The base of a hot-swap tray holds a 2.5 inch drive, 69.85 × 100.45 × up to 15 mm, and earths it. Measured from the drive's connector end and the tray's underside, the drive's M3 side holes lie at 14.0 and 90.6 mm, 3.0 mm above its base. A runner hooks onto each outer side, up to 13 mm high: it has two keys, 3.8 mm long and 0.7 mm deep, starting at 26.1 and 77.1 mm and reaching from 1.0 to 7.1 mm up, each with a ledge 0.28 mm proud to be gripped as the runner is pushed 2.2 mm rearward. A front unit sits against the plane at 111.2 mm with two M2 screws, 31.6 mm either side of centre and 7.6 mm up, and can push back with 240 N on the right. Cooling air must pass under the drive. Outside width is limited to 74.3 mm; 200,000 are needed a year.

The drive has to be located, earthed and cooled by one piece, and 200,000 a year pays for a progressive die. I use 0.8 mm galvanised steel: it conducts, and takes little of the width. The channel is 70.3 mm inside, 0.45 mm over the drive, whose edges rest in the bends. Holes of 3.3 mm in the walls take the drive screws.

Each wall has two windows, 6.3 mm long, for the runner's keys. From each window's rear edge a tab steps out 1 mm, which leaves 0.2 mm behind it. The 0.28 mm ledge therefore wedges by 0.08 mm, with no rivet or weld.

At the front the walls turn inward into two ears with 2.2 mm screw holes. The thrust lands on the ears' flat faces, close to their bends. Reliefs separate ears and floor, so that both can be formed. Six rows of 13 slots, 3.6 mm wide, open about 48% of the floor to the air.

CAD program (FreeCAD, mm):

```python
"""Pan. Slotted steel channel, with two tabs a side for the rails and two ears for the bezel."""

import math
import FreeCAD as App
import Part
from FreeCAD import Vector

PLAY = 0.2
SHEET = 0.8
BEND_R = 0.8 * SHEET
BEND_OUT = BEND_R + SHEET
INSIDE = 70.3  # takes an SFF-8201 drive, 69.85 wide
SIDE_X, SIDE_H, CORNER_R = INSIDE / 2 + SHEET, 13, 3
PAN_REAR, PAN_FRONT = 4.4, 111.2
DRIVE_BASE = SHEET + 0.1  # the drive's edges rest in the bends
DRIVE_HOLES, DRIVE_HOLE_Z, DRIVE_HOLE_D = (14, 90.6), DRIVE_BASE + 3, 3.3  # SFF-8201 side holes, M3
SLOT_W, SLOT_PITCH, SLOT_COUNT = 3.6, 5, 13
SLOT_ROWS = [(11.6, 10.8)] + [(25 + 16 * row, 14) for row in range(5)]  # middle, length
WINDOWS, WINDOW_W, WINDOW_TOP = (26, 77), 6.3, 7.2  # placed by their rear edges
TAB_Z, TAB_W, TAB_ROOT, TAB_TIP, TAB_ANGLE, TAB_STEP = 4.1, 3.4, 0.5, 4.2, 35, 1  # tabs stepped out of the windows
EAR_X, EAR_FOOT, EAR_CUT, RELIEF = 28.3, 2, (4.7, 3), 1.5
FIX_X, FIX_Z, FIX_HOLE = 31.6, 7.6, 2.2

x = SIDE_X - SHEET / 2
inner_x = SIDE_X - SHEET
floor_x, wall_end = SIDE_X - BEND_OUT, PAN_FRONT - BEND_OUT
out_45, in_45 = BEND_OUT * math.sqrt(0.5), BEND_R * math.sqrt(0.5)  # to the middle of a bend


def prism(curves, direction):
    wire = Part.Wire([curve.toShape() for curve in curves])
    return Part.Face(wire).extrude(direction)


def nearest_edge(shape, point):
    return min(shape.Edges, key=lambda edge: edge.CenterOfMass.distanceToPoint(point))


# half of the channel
p = [
    Vector(0, PAN_REAR, 0),
    Vector(floor_x, PAN_REAR, 0),
    Vector(SIDE_X, PAN_REAR, BEND_OUT),
    Vector(SIDE_X, PAN_REAR, SIDE_H),
    Vector(inner_x, PAN_REAR, SIDE_H),
    Vector(inner_x, PAN_REAR, BEND_OUT),
    Vector(floor_x, PAN_REAR, SHEET),
    Vector(0, PAN_REAR, SHEET),
]
pan = prism([
    Part.LineSegment(p[0], p[1]),
    Part.Arc(p[1], Vector(floor_x + out_45, PAN_REAR, BEND_OUT - out_45), p[2]),
    Part.LineSegment(p[2], p[3]),
    Part.LineSegment(p[3], p[4]),
    Part.LineSegment(p[4], p[5]),
    Part.Arc(p[5], Vector(floor_x + in_45, PAN_REAR, BEND_OUT - in_45), p[6]),
    Part.LineSegment(p[6], p[7]),
    Part.LineSegment(p[7], p[0]),
], Vector(0, wall_end - PAN_REAR, 0))
pan = pan.makeFillet(CORNER_R, [nearest_edge(pan, Vector(x, PAN_REAR, SIDE_H))])
lip = Part.makeBox(floor_x - RELIEF, PAN_FRONT - PLAY - wall_end, SHEET, Vector(0, wall_end, 0))
pan = pan.fuse(lip)

# ear
p = [
    Vector(SIDE_X, wall_end - 1, EAR_FOOT),
    Vector(SIDE_X, wall_end, EAR_FOOT),
    Vector(floor_x, PAN_FRONT, EAR_FOOT),
    Vector(EAR_X, PAN_FRONT, EAR_FOOT),
    Vector(EAR_X, PAN_FRONT - SHEET, EAR_FOOT),
    Vector(floor_x, PAN_FRONT - SHEET, EAR_FOOT),
    Vector(inner_x, wall_end, EAR_FOOT),
    Vector(inner_x, wall_end - 1, EAR_FOOT),
]
ear = prism([
    Part.LineSegment(p[0], p[1]),
    Part.Arc(p[1], Vector(floor_x + out_45, wall_end + out_45, EAR_FOOT), p[2]),
    Part.LineSegment(p[2], p[3]),
    Part.LineSegment(p[3], p[4]),
    Part.LineSegment(p[4], p[5]),
    Part.Arc(p[5], Vector(floor_x + in_45, wall_end + in_45, EAR_FOOT), p[6]),
    Part.LineSegment(p[6], p[7]),
    Part.LineSegment(p[7], p[0]),
], Vector(0, 0, SIDE_H - EAR_FOOT))
ear_corner = Part.Face(Part.makePolygon([
    Vector(EAR_X, PAN_FRONT, EAR_FOOT),
    Vector(EAR_X + EAR_CUT[0], PAN_FRONT, EAR_FOOT),
    Vector(EAR_X, PAN_FRONT, EAR_FOOT + EAR_CUT[1]),
    Vector(EAR_X, PAN_FRONT, EAR_FOOT),
])).extrude(Vector(0, -SHEET, 0))
fix_hole = Part.makeCylinder(FIX_HOLE / 2, SHEET, Vector(FIX_X, PAN_FRONT, FIX_Z), Vector(0, -1, 0))
pan = pan.fuse(ear).cut(ear_corner).cut(fix_hole)

# windows, which run through the bend, and drive screw holes
for y in WINDOWS:
    pan = pan.cut(Part.makeBox(BEND_OUT, WINDOW_W, WINDOW_TOP, Vector(floor_x, y, 0)))
for y in DRIVE_HOLES:
    pan = pan.cut(
        Part.makeCylinder(DRIVE_HOLE_D / 2, BEND_OUT, Vector(floor_x, y, DRIVE_HOLE_Z), Vector(1, 0, 0))
    )

# tabs
half = SHEET / 2
mitre = half * math.tan(math.radians(TAB_ANGLE / 2))
step_end = TAB_ROOT + TAB_STEP / math.tan(math.radians(TAB_ANGLE))
outer_bends = [(-half, TAB_ROOT + mitre), (TAB_STEP + half, step_end - mitre)]
inner_bends = [(TAB_STEP - half, step_end + mitre), (half, TAB_ROOT - mitre)]
outline = [
    (-half, 0), outer_bends[0], inner_bends[0], (TAB_STEP - half, TAB_TIP),
    (TAB_STEP + half, TAB_TIP), outer_bends[1], inner_bends[1], (half, 0), (-half, 0),
]
tab = Part.Face(
    Part.makePolygon([Vector(u, v, TAB_Z - TAB_W / 2) for u, v in outline])
).extrude(Vector(0, 0, TAB_W))
for bends, bend_radius in ((outer_bends, BEND_OUT), (inner_bends, BEND_R)):
    for u, v in bends:
        tab = tab.makeFillet(bend_radius, [nearest_edge(tab, Vector(u, v, TAB_Z))])
for y in WINDOWS:
    pan = pan.fuse(tab.translated(Vector(x, y, 0)))

pan = pan.removeSplitter()
pan = pan.fuse(pan.mirror(Vector(0, 0, 0), Vector(1, 0, 0))).removeSplitter()

# floor slots
r = SLOT_W / 2
for y, length in SLOT_ROWS:
    s = length / 2 - r
    slot = prism([
        Part.LineSegment(Vector(r, -s, 0), Vector(r, s, 0)),
        Part.Arc(Vector(r, s, 0), Vector(0, s + r, 0), Vector(-r, s, 0)),
        Part.LineSegment(Vector(-r, s, 0), Vector(-r, -s, 0)),
        Part.Arc(Vector(-r, -s, 0), Vector(0, -s - r, 0), Vector(r, -s, 0)),
    ], Vector(0, 0, SHEET))
    slots = [
        slot.translated(Vector((i - (SLOT_COUNT - 1) / 2) * SLOT_PITCH, y, 0))
        for i in range(SLOT_COUNT)
    ]
    pan = pan.cut(slots)

result = pan.removeSplitter()
Part.show(result)
```
